Inner half of a slip clutch, between a robot's flipper shaft and the flipper. Stations start at the outer face of the shaft's bearing, where the hub begins.

The steel shaft is 20 mm thick up to 7 mm, and a 14 mm square from 9 mm on, with its corners rounded by 2 mm. A rubber seal for a 24 mm diameter sits round the hub from 1 to 5 mm; a fixed nose ends at 6 mm.

A split spring ring, 35 mm outside, 1 mm thick when fitted and 20 mm wide, lies from 9 to 29 mm between hub and cup. It slips at 110 N m. The cup turns against the hub when that happens, so the two must centre each other at both ends of the ring. The cup is bored 35 mm from 7 to 29 mm and 33.1 mm from there to its floor at 31 mm. Twenty a year, in dust and rain.

The square sets the material. The shaft's rounded corners leave flats 10 mm wide. Over about 20 mm of length, 110 N m presses them with up to 3 × 110,000 / (10² × 20) = 165 MPa, which 7075-T6, with a yield point near 500 MPa, takes easily at a third of steel's weight. The hub is turned, its square broached through, and then anodised.

It starts as a sleeve, 24 mm outside, on which the seal runs. The sleeve is bored 0.04 mm over the shaft's seat, so it slides on and runs true.

Next comes a land of 34.9 mm, 2 mm wide. It fits the cup's mouth with 0.1 mm of play, and the ring is pushed on against it. From there the hub is 33 mm thick to its end at 31 mm. That seats the ring, and the last 2 mm run in the cup's narrower bore. So each end has its own centring, and the ring carries torque without holding the flipper straight.

Round the square's corners 6.6 mm of wall remains.

The part in CadQuery (millimetres):

```python
"""Flipper hub."""

import cadquery as cq

SLIP = 0.1                      # a spigot is so much under its bore
LEAD_IN = 0.5
SEAT_GRIP = 0.01
SEAT_PLAY = 0.02                # the sleeve's bore is so much over the shaft's seat, in radius
SHAFT_BEARING, SHAFT_BEARING_Y = (20, 32, 7), 195        # 6804
NOSE_Y = 208
SEAL_D = 24
SQUARE = 14
CLUTCH_D = 35
CLUTCH_W = 20
CLUTCH_T = 1
CLUTCH_LAND = 2

SQUARE_Y = NOSE_Y + 4
SLEEVE_Y = SHAFT_BEARING_Y + SHAFT_BEARING[2]
CLUTCH_Y = NOSE_Y + 1
CLUTCH_END_Y, LAND_R, CLUTCH_SEAT_R = CLUTCH_Y + CLUTCH_W + 2 * CLUTCH_LAND, (CLUTCH_D - SLIP) / 2, CLUTCH_D / 2 - CLUTCH_T
SHAFT_SEAT_R = (SHAFT_BEARING[0] + SEAT_GRIP) / 2


def disc(radius, start, end):
    """A round piece between two stations, moved to the hub's own origin."""
    return cq.Workplane("XY").workplane(offset=start - SQUARE_Y).circle(radius).extrude(end - start)


def make_flipper_hub():
    """Inner half of the slip clutch: the ring slides on up to its land, which with one in the cup centres the two halves. Its sleeve runs in the seal.
    z = 0 is where the square hole begins, 10 mm out from the bearing's outer face, and the sleeve points to -z. The stations count from the robot's middle; that face is at 202."""
    sleeve = disc(SEAL_D / 2, SLEEVE_Y, CLUTCH_Y).faces("<Z").edges().chamfer(LEAD_IN)
    land = disc(LAND_R, CLUTCH_Y, CLUTCH_Y + CLUTCH_LAND).faces("<Z").edges().chamfer(0.3)
    seat = disc(CLUTCH_SEAT_R, CLUTCH_Y + CLUTCH_LAND, CLUTCH_END_Y).faces(">Z").edges().chamfer(0.3)
    bore = disc(SHAFT_SEAT_R + SEAT_PLAY, SLEEVE_Y, SQUARE_Y)
    square_hole = cq.Workplane("XY").rect(SQUARE, SQUARE).extrude(CLUTCH_END_Y - SQUARE_Y)
    return (
        sleeve.union(land).union(seat)
        .cut(bore)
        .faces("<Z").edges(cq.selectors.RadiusNthSelector(0)).chamfer(0.3)
        .cut(square_hole)
    )


result = make_flipper_hub()
```
